A light source hangs over a wafer's rim and must not shift against the camera below. Your bracket ties its housing to the sensor column and also holds the sheet hood over both.

Column and housing share one flat vertical back face. Datum is on that face, at the joint between them and in the middle of the housing, which is 28 mm wide. The column, below, has M3 threads at height -17, at -10, 0 and 10 mm across. The housing reaches 53 mm up, with M3 threads at height 29, ±8 across.

The hood's rear wall has its inner face 18 mm behind the datum face, with 3.4 mm holes at heights -1 and 41, ±8 across. The hood's top is 59 mm up inside. All other screw heads must stay inside the hood. A thin cable climbs the left side, seen from the wafer, and wants an M3 thread for a tie mount, 12 mm up and 8 mm back.

Housing and hood weigh about 0.2 kg together. 300 a year.

Since the light must stay put, I make the bracket one solid block across the joint, not bent sheet. It is milled from 6061-T6 plate and anodised, 28 mm wide to match the housing, and runs from 24 mm below the joint to 48 above.

Most of it is 18 mm thick, so its back meets the hood's wall directly and takes four M3 threads for it. The lowest 16 mm is only 10 mm thick: the three column screws go through here, and their 3 mm heads stay 5 mm inside the hood.

The two housing screws pass through the thick part. Their counterbores are 8 mm deep, which leaves the same 10 mm under the heads, so one length of screw does for all five. The flat front face lines the housing up with the column. The tie mount's thread goes into the left flank. For 0.2 kg the block is far stronger than it needs to be; I chose it for stiffness.

The model, in CadQuery:

```python
"""Light bracket. The brief's datum lies at (24, 0, 24) here; x points away from the wafer, and z up from the bracket's lower end."""

import cadquery as cq


def grid(firsts, seconds):
    return [(a, b) for a in firsts for b in seconds]


def pair(half, middle=0):
    return middle - half, middle + half


PITCH = {2: 0.4, 2.5: 0.45, 3: 0.5, 4: 0.7, 5: 0.8}
CLEARANCE = {2: 2.4, 2.5: 2.9, 3: 3.4, 4: 4.5, 5: 5.5}
COUNTERBORE = {2: 4.2, 2.5: 5, 3: 6.5, 4: 8, 5: 10}
THREAD_DEPTH = {2: 5, 2.5: 6, 3: 7, 4: 8.5}
HOOD_X = (-41, 43)
HOOD_T = 1
COLUMN_X = (16, 24)
COLUMN_FOOT_X = 32
OPTICS_HALF = 14
COLUMN_SCREWS = grid((-10, 0, 10), [159])
BRACKET_Z, BRACKET_T, BRACKET_FOOT_H = (152, 224), 10, 16
LIGHT_SCREWS, HOOD_SCREWS = (grid(pair(8), zs) for zs in ([205], (175, 217)))
BRACKET_SADDLE = (COLUMN_FOOT_X, OPTICS_HALF, 188)


def tap(body, plane, points, m):
    """A blind thread, with the tap drill three pitches deeper."""
    depth = THREAD_DEPTH[m]
    return (
        body.copyWorkplane(plane)
        .pushPoints(points)
        .hole(m, depth)
        .pushPoints(points)
        .hole(m - PITCH[m], depth + 3 * PITCH[m])
    )


def above(level, points):
    """Points on an upright face, with their heights counted from level."""
    return [(y, z - level) for y, z in points]


front, back, (low, high) = COLUMN_X[1], HOOD_X[1] - HOOD_T, BRACKET_Z
foot = front + BRACKET_T
foot_face = cq.Workplane("YZ", origin=(foot, 0, 0))
back_face = cq.Workplane("YZ", origin=(back, 0, 0))
x, y, z = BRACKET_SADDLE
saddle = cq.Workplane("ZX", origin=(x, y, z - low))

part = (
    cq.Workplane("XZ")
    .polyline([(front, 0), (foot, 0), (foot, BRACKET_FOOT_H), (back, BRACKET_FOOT_H), (back, high - low), (front, high - low)])
    .close()
    .extrude(OPTICS_HALF, both=True)
    .copyWorkplane(foot_face)
    .pushPoints(above(low, COLUMN_SCREWS))
    .hole(CLEARANCE[3], BRACKET_T)
    .copyWorkplane(back_face)
    .pushPoints(above(low, LIGHT_SCREWS))
    .cboreHole(CLEARANCE[3], COUNTERBORE[3], back - foot, back - front)
)
part = tap(part, back_face, above(low, HOOD_SCREWS), 3)
part = tap(part, saddle, [(0, 0)], 3)

result = part
```
